The head of a toy robot plugs on to this small piece once and then tilts with it in the neck. Taking the middle of the head's socket at its mouth as datum, the socket is 5.2 x 2.6 mm and 5.8 mm deep, with fine ribs that grip a tongue of 5.0 x 2.4 mm, and the hinge axis lies 6.1 mm behind and 3.9 mm below. There two sprung cheeks stand 2.6 mm apart with a 3.2 mm pin and V ridges, 0.44 mm high with 30° flanks, between radii 2.3 and 3.15 mm; they must click every 22.5°, with one position 55° up from the head's rearward direction, and the hinge may pass up to 40 N·mm. Yearly need: 200,000.

Everything here lies in one flat plate, 2.4 mm thick, which fits between the cheeks with 0.1 mm on each side. Moulded in ABS and parted at mid-thickness, it needs no side cores, although both faces carry notches.

The tongue is 5.0 mm wide and 5.5 mm long, with its tip corners cut back to find the socket. Below it the plate widens to a shoulder that stops against the head and takes the push. At the tongue's root, 40 N·mm gives 40 / (2.4 x 5² / 6) = 4 MPa.

The eye is 6.6 mm across with a 3.4 mm hole, free on the 3.2 mm pin. Sixteen V notches in each face, 0.3 mm deep, give the 22.5° steps, and their ring is turned to the 55° position. They reach from 2.1 to 3.9 mm radius, so a ridge never meets a closed end. The gate is on the tongue's end, hidden in the head.

The model, in CadQuery:

```python
"""Neck link. An eye between the neck halves, with a tongue that is pushed into the head; in the head's side view.

x runs backward and y up. The origin is a point in the head: the middle of the socket's mouth is at (14.5, 2), the hinge axis at (20.6, -1.9)."""

import math
import cadquery as cq

NECK_LEAN = 80
EYE_T, NECK_PIN = 2.4, 3.4
NECK_GAP = EYE_T / 2 + 0.1
NECK_TOP = 6.6
CLICK = 22.5
NOTCH_DEPTH = 0.3
NOTCH_FLANK = 30
NOTCH_RADII = (2.1, 3.9)
TONGUE_AT, TONGUE_W, TONGUE_L = 14.5, 5, 5.5
HEAD_PITCH = 45
HEAD_PIVOT = (20.6, -1.9)
BASE_REAR = 19.5
GROOVE_Z = 2
SIDES = (-1, 1)


def vees(radii, crest, back, places):
    """Ridges or notches of V section, each along the x of its place, between two radii."""
    half = abs(back - crest) / math.tan(math.radians(NOTCH_FLANK))
    vee = (
        cq.Workplane("YZ", origin=(radii[0], 0, 0))
        .polyline([(0, crest), (half, back), (-half, back)])
        .close()
        .extrude(radii[1] - radii[0])
        .val()
    )
    return [vee.moved(place) for place in places]


def notches(body, pivot, angle):
    """A ring of notches in both faces of the eye at this place."""
    places = [cq.Location(cq.Vector(*pivot, 0), cq.Vector(0, 0, 1), angle + k * CLICK) for k in range(round(360 / CLICK))]
    for way in SIDES:
        for vee in vees(NOTCH_RADII, way * (EYE_T / 2 - NOTCH_DEPTH), way * NECK_GAP, places):
            body = body.cut(vee)
    return body


y0, y1 = TONGUE_AT - TONGUE_W / 2, TONGUE_AT + TONGUE_W / 2
eye = cq.Workplane("XY").moveTo(*HEAD_PIVOT).circle(NECK_TOP / 2).extrude(EYE_T / 2, both=True)
link = (
    cq.Workplane("XY")
    .polyline([(y0 - 1, GROOVE_Z), (y0 - 1, GROOVE_Z - 1.8), (HEAD_PIVOT[0] - 2, HEAD_PIVOT[1] - 1.5), (HEAD_PIVOT[0] + 0.5, HEAD_PIVOT[1] + 2.5), (BASE_REAR, GROOVE_Z), (y1, GROOVE_Z),
               (y1, GROOVE_Z + TONGUE_L - 0.6), (y1 - 0.6, GROOVE_Z + TONGUE_L), (y0 + 0.6, GROOVE_Z + TONGUE_L), (y0, GROOVE_Z + TONGUE_L - 0.6), (y0, GROOVE_Z)])
    .close()
    .extrude(EYE_T / 2, both=True)
    .union(eye)
    .moveTo(*HEAD_PIVOT)
    .circle(NECK_PIN / 2)
    .cutThruAll()
)

result = notches(link, HEAD_PIVOT, 90 - NECK_LEAN + HEAD_PITCH)
```
